- Carries a drone's two battery packs on top of its tank. Datum: the tray's centre, x across, y aft.
- Packs: each 76 × 195 × 60 mm, side by side, 40 N together. A 1.5 mm rubber pad lies under them.
- Two straps, 25 mm wide and 1.5 mm thick, pass under the tray and over both packs at y = ±55. They must not creep along.
- Tank: four M4 bosses at (±55, ±105) stand 3 mm above the floor of a channel. The channel is 176 mm wide, ends at y = 126 and is open in front.
- The packs are changed after every flight and slide out forwards.
- Wet. 200 a year.

Soft packs need a flat, stiff bed, and the tank's plastic is neither. A flat plate of 2 mm aluminium 6061-T6 does it, cut by laser and anodised, with no bends.

It measures 160 × 228 mm. The length puts the M4 screws 7.5 mm beyond the packs' ends, so their heads stay clear of them. The heads stand 0.7 mm above the pad, so a pack is lifted slightly to slide out. The bosses hold the plate 3 mm off the channel's floor, and the 1.5 mm straps pass through that gap.

At each strap the edge has a notch 4 mm deep and 29 mm long. The plate is then 152 mm wide there, the same as the two packs, so the strap runs straight up their sides and can't creep.

Four windows of 52 × 74 mm save about 82 g. The cross left between them, and the rim, still support both packs.

CAD program (CadQuery, mm):

```python
"""Battery tray."""

import cadquery as cq

CLEAR = {3: 3.4, 4: 4.5, 5: 5.5, 6: 6.6}
WINDOW_R = 8
TRAY = (160, 228)
TRAY_T = 2
TRAY_SCREWS = [(x, y) for x in (-55, 55) for y in (-105, 105)]
TRAY_WINDOW, TRAY_WINDOWS = (52, 74), [(x, y) for x in (-36, 36) for y in (-46, 46)]
PACK = (76, 195, 60)
STRAP_YS = (-55, 55)
STRAP_W = 25

windows = (
    cq.Workplane("XY")
    .pushPoints(TRAY_WINDOWS)
    .rect(*TRAY_WINDOW)
    .extrude(TRAY_T)
    .edges("|Z")
    .fillet(WINDOW_R)
)

notches = (  # the straps lie in notches
    cq.Workplane("XY")
    .pushPoints([(s * TRAY[0] / 2, y) for s in (-1, 1) for y in STRAP_YS])
    .rect(TRAY[0] - 2 * PACK[0], STRAP_W + 4)
    .extrude(TRAY_T)
    .edges("|Z")
    .fillet(1)
)

tray = (
    cq.Workplane("XY")
    .rect(*TRAY)
    .extrude(TRAY_T)
    .edges("|Z")
    .fillet(WINDOW_R)
    .cut(windows)
    .cut(notches)
    .faces(">Z")
    .workplane(origin=(0, 0, 0))
    .pushPoints(TRAY_SCREWS)
    .hole(CLEAR[4])
)

result = tray
```
